Between a prosthetic hand's 36 mm chassis foot and its brass wrist coupling, 33 mm across, sits a piece that closes the hand's end, in a joint that carries 45 kg in tension. With the wrist axis as datum, y toward the thumb and z out of the palm, three M3 x 12 screws pass at 10 mm radius and 65, 185 and 305 degrees from y; their heads seat 3 mm inside the coupling, and they need 4.5 mm of thread in the foot. A 3 mm shaft stands 1.2 mm out of the foot at (7, 4), a lead in a 4.6 mm silicone sleeve comes through at (-3, 1) and its 12 x 2 mm plug must pass there too, the covers, 1.5 mm thick, begin 0.1 mm past the foot's face and measure about 44 x 42 mm there, and 200 pieces are wanted annually.

The plate is clamped between two metal faces, so it needs little more than flatness and true holes. It is milled from 7075 and anodised.

At 4 mm thick it leaves the screws 12 - 3 - 4 = 5 mm of thread in the foot. It is a plain disc, 43 mm across for its full thickness, and follows the covers' outline to about 1 mm. So it backs the covers' ends all round, with a gap of 0.1 mm, and closes the hand's end. A 39 mm boss on a 1.4 mm rim wouldn't: the covers would begin 2.7 mm in front of the rim, the boss would fall up to 1 mm short of their inside, and notches in its edge would open into the hand.

The lead's hole is crossed by a 3 x 15 mm slot. Together they make a keyhole: the plug goes through the slot, and the sleeve then fills the round part. The coupling's bore, 13 mm and on the wrist axis, leaves a plug 2 mm thick only 11 mm of the slot, so the plug is threaded through coupling and plate one after the other, before they are screwed together. A 3.1 mm blind hole takes the shaft's end, so the plate goes on in only one of the three ways that the screws' pattern allows. It can still turn about the shaft until the screws line up the rest. Edge and holes are cut from the hand's side in one set-up, and the back is faced to thickness.

CAD program (CadQuery, mm):

```python
"""Wrist plate."""

import math
import cadquery as cq

AXLE_D = 3
FOOT_X = 4
WRIST_SCREWS = [(10 * math.cos(math.radians(a)), 10 * math.sin(math.radians(a))) for a in (65, 185, 305)]  # (y, z)
LEAD_HOLE = (-3, 1)
LEAD_HOLE_D = 4.5
PLUG_WAY = (3, 15)
SWING_AT = (0, 7, 4)
PLATE_D, SHAFT_FLOOR = 43, 1.4          # the floor of the shaft's blind hole


part = (
    cq.Workplane("YZ")
    .circle(PLATE_D / 2)
    .extrude(FOOT_X)  # full width up to the foot's face, to back the covers' ends
    .faces(">X")
    .workplane(origin=(FOOT_X, 0, 0))
    .pushPoints([LEAD_HOLE])
    .hole(LEAD_HOLE_D)
    .pushPoints(WRIST_SCREWS)
    .hole(3.2)
    # With the lead's hole it makes a keyhole
    .pushPoints([LEAD_HOLE])
    .slot2D(PLUG_WAY[1], PLUG_WAY[0], 90)
    .cutThruAll()
    .pushPoints([SWING_AT[1:]])
    .hole(AXLE_D + 0.1, FOOT_X - SHAFT_FLOOR)  # the 3 mm shaft's end lets the plate on one way round only
)

result = part
```
